- Outer leg of a swing-out gate; it slides over the floor and then holds up a table leaf.
- Datum: the plane of the rails' shoulders (x = 0) and their centre plane (y = 0); heights from the leg's foot. x points away from the rails, +y is the way the gate opens. Sizes in mm.
- Rail tenons are 20.8 thick and 39 long: one 35.8 high at 336 up, one 73.8 high at 611 up. Their corners are rounded to a radius of 5.9, and a fillet of radius 2 runs round each root.
- A catch under the leaf spans x = 23 to 48. With the leaf level its seat is 672 up, between a stop wall at y = 21 and a lip at y = -24. The lip hangs down to 669. A ramp leads to it, starting at 674.
- Load: 600 N down through the seat; 200 N kick at the foot.
- A floor glide needs a 4 x 25 screw at (26, 0).
- Yearly need: 1,000.

The leg has to slip under the ramp, carry the leaf and survive kicks. I make it 52 x 42 mm in pine and 672 mm long, so its head meets the seat. Its thickness leaves 3 mm of play between stop and lip.

The leading top edge is bevelled 12 mm wide and 3 mm high. That brings it down to the lip's level, so it rides up the ramp instead of butting against it. The flat that remains under the 25 mm wide catch is 30 mm deep, and 600 N on 750 mm² is 0.8 MPa.

The mortises are 21 mm wide and 40 mm deep, with 12 mm of wood behind them. A kick puts 200 x 318 = 64 N·m on the lower one, about 6 MPa in the wood left there. Above the upper mortise 24 mm remains. The foot is chamfered 3 mm and drilled for its glide.

The model, in OpenSCAD:

```openscad
// Gate leg, with the origin at the centre of its foot and turned half round from the brief: the brief's x is 26 - X, its y is -Y.

$fn = 96;

HEIGHT = 720;
TOP_T = 40;
UNDERSIDE = HEIGHT - TOP_T;
LEG_W = 52;
LEG_T = 42;
LEG_R = 4;
FOOT_CHAMFER = 3;
STRETCHER_Z = 340;
GLIDE_H = 4;
GLIDE_SCREW = 25;
GLIDE_PILOT_D = 2.5;
LEG_L = UNDERSIDE - GLIDE_H;
MORTISE_W = 12;
MOUTH_CHAMFER = 2;
RAIL_MORTISE_L = 36;
TOP_RAIL_MORTISE_L = 74;
GATE_MORTISE_W = 21;
GATE_LEG_DEPTH = 40;  // a kick at the foot bends and twists the gate's tenons
SEAT_H = 4;
HEAD_BEVEL_W = 12;
HEAD_BEVEL_H = 3;  // leads the gate leg's head onto the ramp
TOP_RAIL_H = 80;
GATE_HORN = 21;  // the top rail is set down to pass the leaf hinge and leave wood above it
GATE_L = LEG_L - SEAT_H;
TOP_RAIL_Z = UNDERSIDE - SEAT_H - GATE_HORN - TOP_RAIL_H / 2;
LOW_MORTISE = [STRETCHER_Z - GLIDE_H, RAIL_MORTISE_L];
HIGH_MORTISE = [TOP_RAIL_Z - GLIDE_H, TOP_RAIL_MORTISE_L];
GATE_LEG_MORTISES = [
    concat(LOW_MORTISE, GATE_LEG_DEPTH),
    concat(HIGH_MORTISE, GATE_LEG_DEPTH)
];
eps = 0.01;

module slot_profile(width, length, grow = 0) {
    offset(r = MORTISE_W / 2 + grow)
        square([width - MORTISE_W, length - MORTISE_W], center = true);
}

// The cutter for a mortise in the +X edge, with its chamfered mouth.
module mortise(z, length, depth, width) {
    translate([LEG_W / 2 - depth, 0, z])
        rotate([90, 0, 90]) {
            linear_extrude(depth + eps)
                slot_profile(width, length);
            hull() {
                translate([0, 0, depth - MOUTH_CHAMFER - eps])
                    linear_extrude(eps)
                        slot_profile(width, length, -eps);
                translate([0, 0, depth])
                    linear_extrude(eps)
                        slot_profile(width, length, MOUTH_CHAMFER);
            }
        }
}

module blank(length) {
    intersection() {
        linear_extrude(length)
            offset(r = LEG_R)
                square([LEG_W - 2 * LEG_R, LEG_T - 2 * LEG_R], center = true);
        hull() {
            linear_extrude(length)
                square([LEG_W - 2 * FOOT_CHAMFER, LEG_T - 2 * FOOT_CHAMFER], center = true);
            translate([0, 0, FOOT_CHAMFER])
                linear_extrude(length - FOOT_CHAMFER)
                    square([LEG_W, LEG_T], center = true);
        }
    }
}

// A leg that stands on the origin, mortised in its +X edge and drilled for a glide.
module upright(length, mortises, width) {
    difference() {
        blank(length);
        for (m = mortises)
            mortise(m[0], m[1], m[2], width);
        translate([0, 0, -eps])
            cylinder(d = GLIDE_PILOT_D, h = GLIDE_SCREW + eps);
    }
}

module head_bevel() {
    translate([-LEG_W, -LEG_T / 2, GATE_L])
        rotate([90, 0, 90])
            linear_extrude(2 * LEG_W)
                polygon([
                    [-HEAD_BEVEL_W, -2 * HEAD_BEVEL_H],
                    [2 * HEAD_BEVEL_W, HEAD_BEVEL_H],
                    [-HEAD_BEVEL_W, HEAD_BEVEL_H]
                ]);
}

difference() {
    upright(GATE_L, GATE_LEG_MORTISES, GATE_MORTISE_W);
    head_bevel();
}
```
